The wing of our 14 kg drone passes through this piece, the upper half of the pod's middle bay. Datum: centre line, parting plane, rear end; x forward, z up, mm.

- Lower half: bonds at z = 0, 148 wide as far as x = 204, then narrowing to 138 at x = 256; its tapered pegs, 3.8 mm at the root and 3 long, are at (16, 67 left) and (184, 67 right).
- Neighbouring bays: bond at x = 0 (150 wide, top at z = 104) and x = 256 (150 wide, top at 39). Above the front bond sits the battery's hatch, top at 61: it lifts off, 0.4 clear of this piece, and takes no glue.
- Main spar: 25 diameter, across at x = 114, z = 72.5.
- Leads: 18 mm ways through both flanks at x = 18, 46, 76 and 146, z = 71 to 73.
- Flanks: covered by 1.5 mm metal plates, each held here by four 2.9 mm thread-forming screws: x = 106, 129 and 159 at z = 45, and x = 212 at z = 9. On the right a second 1.5 mm panel lies over the plate, with one more screw at x = 143, z = 31.
- Top: flush hatch 144 × 112 × 2, front left corner clipped 13 × 45°, centred at x = 87, on a gasket squeezed to 2; eight M3 screws on 134 × 56 and 52 × 102.
- Pitot stem: 8 diameter, on top at x = 166.
- Arming socket: right flank, window 76 × 22 at x = 76, z = 13.

A 3 g pull-up puts 412 N on the spar. Light rain. 25 a year.

The deck has to carry the spar, seal a hatch and meet three neighbours on bonded edges. I print it in PA12 powder: bosses, seats and rings come in one piece, and 25 a year would never repay a mould.

The shell is 1.5 mm. Round the spar each flank thickens to a 31 mm boss, 12.5 mm long. Half of 412 N over 25 × 12.5 mm is 0.7 MPa, which nylon holds easily. The bore is 25.2 mm, to leave room for glue.

Along the parting plane a 1.5 mm flange reaches 12 mm inwards and gives the bond its width. The lower half is narrower than the deck, so the bond itself is 11 mm wide at the rear and 6 mm at the front. Ring frames 2 mm thick stiffen both ends.

The hatch sits in a recess 4 mm deep: 2 for its plate and 2 for the squeezed gasket. Its screws go into melted-in inserts, because it is opened often.

Each lead way has a printed bush that stands 1.5 mm proud. It lines the hole in the metal plate, so no lead rubs on a cut edge.

CAD program (build123d, mm):

```python
"""Wing deck. The numbers are the aircraft's: x from the wing's leading edge, z up from the skids. The last line moves the piece to the brief's datum."""

import functools
import math
from build123d import *

SIDES = (1, -1)  # left, right
TAPPER_PILOT = 2.4
TAPPER_BOSS = 7
INSERT_LONG, INSERT_BOSS = 6, 9
BOND_GAP = 0.2  # on the diameter of a bonded or sliding tube
PEG_HOLE = 4
WING_Z, HALF_SPAN, ROOT_CHORD, TIP_CHORD = 207, 1300, 352, 182
CAMBER, THICKNESS, INCIDENCE, TRAILING_EDGE = 0.03, 0.12, 2.5, 1.2  # NACA 3412
POD_HALF, FRAME_T = 75, 1.5
ROOT_Y = POD_HALF + FRAME_T
TAPER_Y = 470
AILERON_Y = 881
AILERON_HINGE = 0.76
MAIN_SPAR = (-80, 4.5, 25, 22, -TAPER_Y, TAPER_Y)
DUCTS = CRUISE_DUCT, FRONT_DUCT, REAR_DUCT, SERVO_DUCT = -48, -118, -148, -176  # cable ways through the ribs
RIB_HOLES = (-22, *DUCTS, -243, -265, -284)
AILERON_LINK = 54
LEDGE_Z, SHOULDER, BILGE = 139, 18, 2.5
POD_WALL, RING_T, RING_WIDE = 1.5, 2, 9  # skin, and the ring frames that end each bay
REAR_ROWS = ((-390, 51, 52, 78, 212), (-348, 65, POD_HALF, 25, 222), (-194, 74, POD_HALF, 25, 243))
MID_ROWS = (REAR_ROWS[-1], (-20, 74, POD_HALF, 25, 243), (10, 74, POD_HALF, 25, 232), (45, 71, POD_HALF, 25, 204), (62, 69, POD_HALF, 17, 200))
BATTERY_ROWS = (MID_ROWS[-1], (172, 60, POD_HALF, 17, 199), (205, 57, 62, 17, 196), (245, 54, 55, 17, 174))
LEDGE_FLANGE_Y, LEDGE_PEG_X = 63, (-178, -10)
HATCH_X, HATCH_SIZE, HATCH_T, HATCH_LAND, HATCH_SCREWS = (-107, -271), (144, 112), 2, 12, ((134, 56), (52, 102))
HATCH_CLIP = 13  # one clipped corner lets the hatch seat one way only
GASKET_GAP = 2
LID_Z = 178
FRAME_SCREWS = ((-300, 146), (-262, 184), (-232, 184), (-203, 184), (-88, 184), (-65, 184), (-35, 184), (18, 148), (97, 168), (160, 167))
DUCT_D, DUCT_BUSH = 18, 20.4
PANEL_SCREWS = ((-229, 108), (-214, 99), (-160, 108), (-77, 99), (-51, 108), (-51, 170), (-227, 170))
PLUG_BLOCK_AT = (-118, 152)
PLUG_WINDOW = (76, 22)
KEEL_Z, KEEL_WIDE = 2, (58, 61)  # the belly between the skids: its height, its half width at the rear and the front
BAY_X, BAY_HALF, BAY_Z = (-179, -167, 22, 51), 68, (17, 34)  # rear wall's foot and top, front corners and bow; rim and ceiling
SENSOR_X = -72
BELLY_OPENING = (136, 104)
SURROUND_T, SURROUND_SCREWS = 1, (95, 120)
DECK_Z, DECK_END_X = (116, 117.6), 36
BOARD_AT = (HATCH_X[0], 0, 126)
BOARD_T = 1.6
BOARD_SCREWS = (102, 74)
SOCKET_AT = (120, -53, LEDGE_Z + POD_WALL)
MAIN_LEAD_Z = 126
LEAD_SLOT = (16, 9)
DAMPER_HIGH = 10
SENSOR_TOP, SENSOR_SCREWS = 101, (108, 48)
FRONT_WINDOW = ((34, LID_Z - 6), 36)  # in the frame behind the battery: bottom and top, half width
PITOT_X = -28
SWITCH_AT = (-118, 85)
PITOT_STEM = (8, 8)
LEAD_HOLE = (-178, -21, 18)  # x, y, diameter
HERE, ADD, CUT = Location(), Mode.ADD, Mode.SUBTRACT
X, Y, Z = Vector(1, 0, 0), Vector(0, 1, 0), Vector(0, 0, 1)
FAR = 500


def aim(point, way, x_dir=None):
    """A place at a point, with its z along a way. A screw's place is under its head, z toward the driver."""
    return Location(Plane(origin=point, z_dir=way, x_dir=x_dir))


def both(half):
    return -half, half


def corners(size):
    return [(i * size[0] / 2, j * size[1] / 2) for i in SIDES for j in SIDES]


def block(x, y, z, *places, mode=ADD):
    """A box between two values on each axis, at each place."""
    middle = Pos(sum(x) / 2, sum(y) / 2, sum(z) / 2)
    with Locations(*[place * middle for place in places or [HERE]]):
        Box(*(abs(b - a) for a, b in (x, y, z)), mode=mode)


def barrel(d, z, *places, mode=ADD):
    with Locations(*[place * Pos(0, 0, sum(z) / 2) for place in places or [HERE]]):
        Cylinder(d / 2, abs(z[1] - z[0]), mode=mode)


def bore(d, z, *places):
    barrel(d, z, *places, mode=CUT)


def slab(size, r, z, place=HERE, mode=ADD):
    """A rectangle with round corners, between two heights."""
    with BuildSketch(Plane(place).offset(z[0])) as outline:
        RectangleRounded(*size, r)
    extrude(outline.sketch, amount=z[1] - z[0], mode=mode)


def prism(points, y, mode=ADD):
    """A side view (x, z), between two values of y."""
    with BuildSketch(Plane.XZ.offset(-y[0])) as outline:
        Polygon(*points, align=None)
    extrude(outline.sketch, amount=y[1] - y[0], dir=Y, mode=mode)


def insert_holes(size, *places, long=INSERT_LONG):
    bore(size + 1, (-long - 1.5, 0), *places)


def pegs(long, *places):
    """Tapered pegs for holes of PEG_HOLE."""
    with Locations(*[place * Pos(0, 0, long / 2) for place in places]):
        Cone(PEG_HOLE / 2 - 0.1, PEG_HOLE / 2 - 0.5, long)


def framed(part, place):
    """The part as seen from a place of its own."""
    with BuildPart() as piece:
        add(part.moved(place.inverse()))
    return piece.part


class Surface:
    """A ruled wing or tail panel: y along the span, the leading edge of its root at x = 0."""

    def __init__(self, stations, chords, sweep, camber, thickness, incidence, holes, hinge_x, link, link_y, gap):
        self.stations, self.chords, self.sweep, self.holes = stations, chords, sweep, holes
        self.link, self.link_y, self.gap = link, link_y, gap
        self.camber, self.thickness, self.slope = camber, thickness, math.tan(math.radians(incidence))
        root, tip = (self.mid(y, x) for y, x in zip(stations, hinge_x))
        self.axis = (tip - root).normalized()
        self.pivot = root + self.axis * ((link_y - root.Y) / self.axis.Y)
        ahead = self.mid(link_y, self.pivot.X + link) - self.pivot
        self.ahead = (ahead - self.axis * ahead.dot(self.axis)).normalized()
        self.hinge = aim(self.pivot, self.axis, self.ahead)

    def share(self, y):
        return max(0, (y - self.stations[0]) / (self.stations[1] - self.stations[0]))

    def lead(self, y):
        return -self.sweep * self.share(y)

    def chord(self, y):
        return self.chords[0] + (self.chords[1] - self.chords[0]) * self.share(y)

    def mid(self, y, x):
        u = (self.lead(y) - x) / self.chord(y)
        return Vector(x, y, self.camber * self.chord(y) * (1 - ((u - 0.4) / (0.4 if u < 0.4 else 0.6)) ** 2) + x * self.slope)

    def half(self, y, x):
        """Half the thickness, by the NACA four-digit rule."""
        u = min(max((self.lead(y) - x) / self.chord(y), 0), 1.01)
        return 5 * self.thickness * self.chord(y) * (0.2969 * u**0.5 - 0.126 * u - 0.3516 * u**2 + 0.2843 * u**3 - 0.1036 * u**4) + u * TRAILING_EDGE / 2

    def along(self, y):
        """How far along the hinge line a station lies."""
        return (y - self.link_y) / self.axis.Y

    def outline(self, y, wall):
        def skin(t):
            x = self.lead(y) - t * t * self.chord(y)
            return self.mid(y, x) + Z * math.copysign(self.half(y, x), t)

        end, points = math.sqrt(1 - 9 * max(wall, 0) / self.chord(y)), []
        for k in range(-10, 11):
            way = (skin(end * k / 10 + 0.001) - skin(end * k / 10 - 0.001)).normalized()
            points.append(skin(end * k / 10) + way.cross(Y) * wall)
        return Wire([Edge.make_spline(points, parameters=list(range(21))), Edge.make_line(points[-1], points[0])])

    def body(self, y0, y1, wall=0):
        return Solid.make_loft([self.outline(y0, wall), self.outline(y1, wall)], ruled=True)


WING = Surface((TAPER_Y, HALF_SPAN), (ROOT_CHORD, TIP_CHORD), 0, CAMBER, THICKNESS, INCIDENCE, RIB_HOLES,
               (-AILERON_HINGE * ROOT_CHORD, -AILERON_HINGE * TIP_CHORD), AILERON_LINK, AILERON_Y, 9.5)
WING_AT = Pos(0, 0, WING_Z)


def spar_line(spar):
    return aim((spar[0], 0, spar[1]), Y, X)


def on_rows(rows, x):
    """The row at x, between the given ones."""
    a, b = next((a, b) for a, b in zip(rows, rows[1:]) if x <= b[0] or b is rows[-1])
    return tuple(p + (q - p) * (x - a[0]) / (b[0] - a[0]) for p, q in zip(a, b))


def inset(rows, wall, start, end):
    """The rows of the room inside, which ends so far short of the first and last row."""
    out = []
    for k, row in enumerate(rows):
        row = on_rows(rows, row[0] + (start if k == 0 else -end if k == len(rows) - 1 else 0))
        near = [(a, b) for a, b in zip(rows, rows[1:]) if a[0] <= row[0] <= b[0]]
        thick = [wall * max(math.hypot(1, (b[i] - a[i]) / (b[0] - a[0])) for a, b in near) for i in range(1, len(row))]
        out.append((row[0], *(v + (t if i == len(row) - 3 else -t) for i, (v, t) in enumerate(zip(row[1:], thick)))))
    return out


def pod_body(rows, wall=0, ends=(RING_T, RING_T), ruled=True):
    wires = []
    for x, *halves, z0, z1 in inset(rows, wall, *ends) if wall else rows:
        side = [(halves[0], z0), *([(halves[0], LEDGE_Z + wall), (halves[1], LEDGE_Z + wall)] if len(halves) > 1 else []), (halves[-1], z1)]
        with BuildSketch(Plane.YZ.offset(x)) as section:
            Polygon(*side, *[(-y, z) for y, z in reversed(side)], align=None)
            fillet(section.vertices().group_by(Axis.Y)[-1], min(SHOULDER - wall, 0.5 * (z1 - z0), 0.7 * halves[-1]))
            fillet(section.vertices().group_by(Axis.Y)[0], BILGE - wall / 2)
        wires.append(section.sketch.wire())
    return Solid.make_loft(wires, ruled=ruled)


def ring_window(row, z=None, half=None):
    """The opening in the ring frame that ends a bay."""
    z, half = z or (row[-2] + RING_WIDE, row[-1] - RING_WIDE), half or row[1] - RING_WIDE
    slab((2 * half, z[1] - z[0]), 13, both(RING_T + 0.1), aim((row[0], 0, sum(z) / 2), X, Y), CUT)


def ring_pegs(row, way):
    """Two pegs locate a bay on its neighbour: way is where they point, or 0 for their holes."""
    places = [aim((row[0], side * (row[1] - 5.5), 100), X * (way or 1)) for side in SIDES]
    if way:
        pegs(4, *places)
    else:
        bore(PEG_HOLE, both(RING_T + 2.5), *places)


def through_side(x, z, side, y=ROOT_Y):
    return aim((x, side * y, z), Y * side, X)


def hatch_place(x):
    ahead = Vector(2, 0, on_rows(REAR_ROWS + MID_ROWS[1:], x + 1)[-1] - on_rows(REAR_ROWS + MID_ROWS[1:], x - 1)[-1])
    return aim((x, 0, on_rows(REAR_ROWS + MID_ROWS[1:], x)[-1]), ahead.cross(Y), ahead)


HATCHES = [hatch_place(x) for x in HATCH_X]
HATCH_DEPTH = HATCH_T + GASKET_GAP
HATCH_OPENING = [size - 2 * HATCH_LAND for size in HATCH_SIZE]
HATCH_HOLES = [Pos(x, y, 0) for size in HATCH_SCREWS for x, y in corners(size)]
FRAME_SCREW_PLACES = [through_side(x, z, side) for side in SIDES for x, z in FRAME_SCREWS]
PANEL_SCREW_PLACES = [through_side(x, z, -1, ROOT_Y + FRAME_T) for x, z in PANEL_SCREWS]
SURROUND_SCREW_PLACES = [aim((SENSOR_X + x, y, BAY_Z[1] - SURROUND_T), -Z, X) for x, y in corners(SURROUND_SCREWS)]
BOARD_SCREW_PLACES = [Pos(BOARD_AT) * Pos(x, y, BOARD_T) for x, y in corners(BOARD_SCREWS)]
DAMPER_INSERTS = [aim((SENSOR_X + x, y, SENSOR_TOP + DAMPER_HIGH), -Z, X) for x, y in corners(SENSOR_SCREWS)]
PLUG_BLOCK_PLACE = through_side(*PLUG_BLOCK_AT, -1, ROOT_Y + FRAME_T)
SWITCH_PLACE = through_side(*SWITCH_AT, 1, MID_ROWS[0][1])
PITOT_PLACE = Pos(PITOT_X, 0, MID_ROWS[0][-1])


def within(rows, places):
    return [place for place in places if rows[0][0] < place.position.X < rows[-1][0]]


def duct(x, y=0):
    """A point on a cable way through the wing."""
    return WING.mid(abs(y), x) + Vector(0, y - abs(y), WING_Z)


def hatch_plan(more, z, place=HERE, mode=ADD):
    """A hatch's outline with its clipped corner, larger by so much all round."""
    (x, y), clip = (size / 2 + more for size in HATCH_SIZE), HATCH_CLIP + 0.6 * more
    with BuildSketch(Plane(place).offset(z[0])) as outline:
        RectangleRounded(2 * x, 2 * y, 10 + more)
        Polygon((x + 1, y - clip - 1), (x + 1, y + 1), (x - clip - 1, y + 1), align=None, mode=CUT)
    extrude(outline.sketch, amount=z[1] - z[0], mode=mode)


def lead_slot():
    """The main leads' way from the battery's socket into the mid bay."""
    slab(LEAD_SLOT, 4, (BATTERY_ROWS[0][0] - RING_T - 1, SOCKET_AT[0]), aim((0, SOCKET_AT[1], MAIN_LEAD_Z), X, Y), CUT)


def wall_bosses(rows, hatch=None, spar=None):
    """Leaves standing in a bay's room what screws, its hatch and its spar need."""
    bore(TAPPER_BOSS, (-11.5, 0), *within(rows, FRAME_SCREW_PLACES))
    if hatch:
        slab([size + 3 for size in HATCH_SIZE], 11, (-HATCH_DEPTH - POD_WALL, 1), hatch, CUT)
        bore(INSERT_BOSS, (-HATCH_DEPTH - INSERT_LONG - 3, 0), *[hatch * hole for hole in HATCH_HOLES])
        bore(spar[2] + 6, (-14, 0), *[through_side(spar[0], WING_Z + spar[1], side) for side in SIDES])


def wall_holes(rows, hatch=None, spar=None):
    if hatch:
        for place in within(rows, PANEL_SCREW_PLACES):
            low = place.position.Z < LEDGE_Z
            depth = place.position.Y + (on_rows(rows, place.position.X)[1] if low else POD_HALF)
            barrel(TAPPER_BOSS, (min(-11.5, depth - 3), -FRAME_T if low else depth), place)
        bore(TAPPER_PILOT, (-10.3, 0), *within(rows, PANEL_SCREW_PLACES))
        hatch_plan(0.3, (-HATCH_DEPTH, 1), hatch, CUT)
        slab(HATCH_OPENING, 3, (-HATCH_DEPTH - 12, 0), hatch, CUT)
        insert_holes(3, *[hatch * Pos(0, 0, -HATCH_DEPTH) * hole for hole in HATCH_HOLES])
        bore(spar[2] + BOND_GAP, both(FAR), WING_AT * spar_line(spar))
    bore(TAPPER_PILOT, (-10.3, 0), *within(rows, FRAME_SCREW_PLACES))


def keel(wall=0):
    """The chamfered belly of the mid bay."""
    wires = []
    for x, half, *_, z0, _ in inset(MID_ROWS, wall, RING_T, RING_T) if wall else MID_ROWS:
        foot = KEEL_WIDE[0] + (KEEL_WIDE[1] - KEEL_WIDE[0]) * (x - MID_ROWS[0][0]) / (MID_ROWS[-1][0] - MID_ROWS[0][0]) - wall
        side = [(foot, KEEL_Z + wall), (half - 1.5, z0 + 0.5), (half - 1.5, z0 + 3)]
        wires.append(Wire.make_polygon([(x, y, z) for y, z in (*side, *[(-y, z) for y, z in reversed(side)])]))
    return Solid.make_loft(wires, ruled=True)


def bay_plan(z, rear, more):
    """The outline of the sensor bay, larger by so much all round."""
    front, half = BAY_X[2] + more, BAY_HALF + more
    with BuildSketch(Plane.XY.offset(z)) as plan:
        with BuildLine():
            Polyline((front, half), (rear - more, half), (rear - more, -half), (front, -half))
            ThreePointArc((front, -half), (BAY_X[3] + more, 0), (front, half))
        make_face()
    return plan.sketch


def sensor_bay(wall=0):
    """The recess in the belly, open to both sides below its rim."""
    with BuildPart() as bay:
        extrude(bay_plan(0, BAY_X[0], wall), amount=BAY_Z[1] + wall)
        block((BAY_X[0] - wall, BAY_X[2] + wall), both(FAR), (0, BAY_Z[0] + wall))
        prism([(BAY_X[0] - wall - 1, -1), (BAY_X[1] - wall, BAY_Z[1] + wall), (-FAR, BAY_Z[1] + wall)], both(FAR), CUT)
    return bay.part


@functools.cache
def middle_of_pod():
    rows, deck = MID_ROWS, Pos(0, 0, DECK_Z[0])
    with BuildPart() as room:
        add(pod_body(rows, POD_WALL))
        add(keel(POD_WALL))
        add(sensor_bay(POD_WALL), mode=CUT)
        wall_bosses(rows, HATCHES[0], MAIN_SPAR)
        bore(TAPPER_BOSS, (-12, 0), *SURROUND_SCREW_PLACES)
        with BuildSketch(Plane(deck)) as plate:  # the deck between the sensor and the power board
            with Locations(((rows[0][0] + DECK_END_X) / 2, 0)):
                Rectangle(DECK_END_X - rows[0][0], FAR)
            with Locations((BOARD_AT[0] - 41, 0), (BOARD_AT[0] + 35, 0)):
                RectangleRounded(30, 56, 8, mode=CUT)
            with Locations((BOARD_AT[0], 0)), GridLocations(0, 108, 1, 2):
                RectangleRounded(80, 22, 8, mode=CUT)
            with Locations((16, 0)), GridLocations(0, 80, 1, 2):
                RectangleRounded(24, 40, 8, mode=CUT)
            with Locations(LEAD_HOLE[:2]):
                Circle(LEAD_HOLE[2] / 2, mode=CUT)
        extrude(plate.sketch, amount=DECK_Z[1] - DECK_Z[0], mode=CUT)
        bore(TAPPER_BOSS, (DECK_Z[0] - BOARD_AT[2] - BOARD_T - 1, -BOARD_T), *BOARD_SCREW_PLACES)
        bore(INSERT_BOSS + 1, (-INSERT_LONG - 3, 0), *DAMPER_INSERTS)
        bore(PITOT_STEM[0] + 4, (-PITOT_STEM[1], 0), PITOT_PLACE)
        for side in SIDES:  # flanges for the bond along the ledge
            block(both(FAR), (side * LEDGE_FLANGE_Y, side * FAR), (LEDGE_Z - POD_WALL, LEDGE_Z + POD_WALL), mode=CUT)
    with BuildPart() as piece:
        add(pod_body(rows))
        add(keel())
        add(sensor_bay(), mode=CUT)
        add(room.part, mode=CUT)
        ring_window(rows[0])
        ring_window(rows[-1], *FRONT_WINDOW)
        ring_pegs(rows[0], -1)
        ring_pegs(rows[-1], 1)
        wall_holes(rows, HATCHES[0], MAIN_SPAR)
        barrel(DUCT_BUSH, (-FRAME_T - 0.5, 0), *[through_side(x, duct(x).Z, side) for x in DUCTS for side in SIDES])  # they line the side frames' holes
        bore(DUCT_D, both(FAR), *[aim(duct(x), Y) for x in DUCTS])
        slab(BELLY_OPENING, 8, (0, BAY_Z[1] + 3), Pos(SENSOR_X, 0, 0), CUT)
        slab(PLUG_WINDOW, 4, (-8, 0), PLUG_BLOCK_PLACE, CUT)
        bore(TAPPER_PILOT, (-10.5, 0), *SURROUND_SCREW_PLACES, *BOARD_SCREW_PLACES)
        insert_holes(3, *DAMPER_INSERTS)
        lead_slot()
        bore(12.2, both(4), SWITCH_PLACE)
        bore(PITOT_STEM[0] + BOND_GAP, (-PITOT_STEM[1] - 1, 1), PITOT_PLACE)
    return piece.part


def above_ledge(mode):
    # the middle of the pod is printed in two, parted along the side frames' lower edge
    block(both(FAR), both(FAR), (LEDGE_Z, FAR), mode=mode)


LEDGE_PEGS = [Pos(x, side * (LEDGE_FLANGE_Y + 4), LEDGE_Z) for x, side in zip(LEDGE_PEG_X, SIDES)]

with BuildPart() as piece:
    add(middle_of_pod())
    above_ledge(Mode.INTERSECT)
    bore(PEG_HOLE, (0, 4), *LEDGE_PEGS)

result = framed(piece.part, Pos(MID_ROWS[0][0], 0, LEDGE_Z))
```
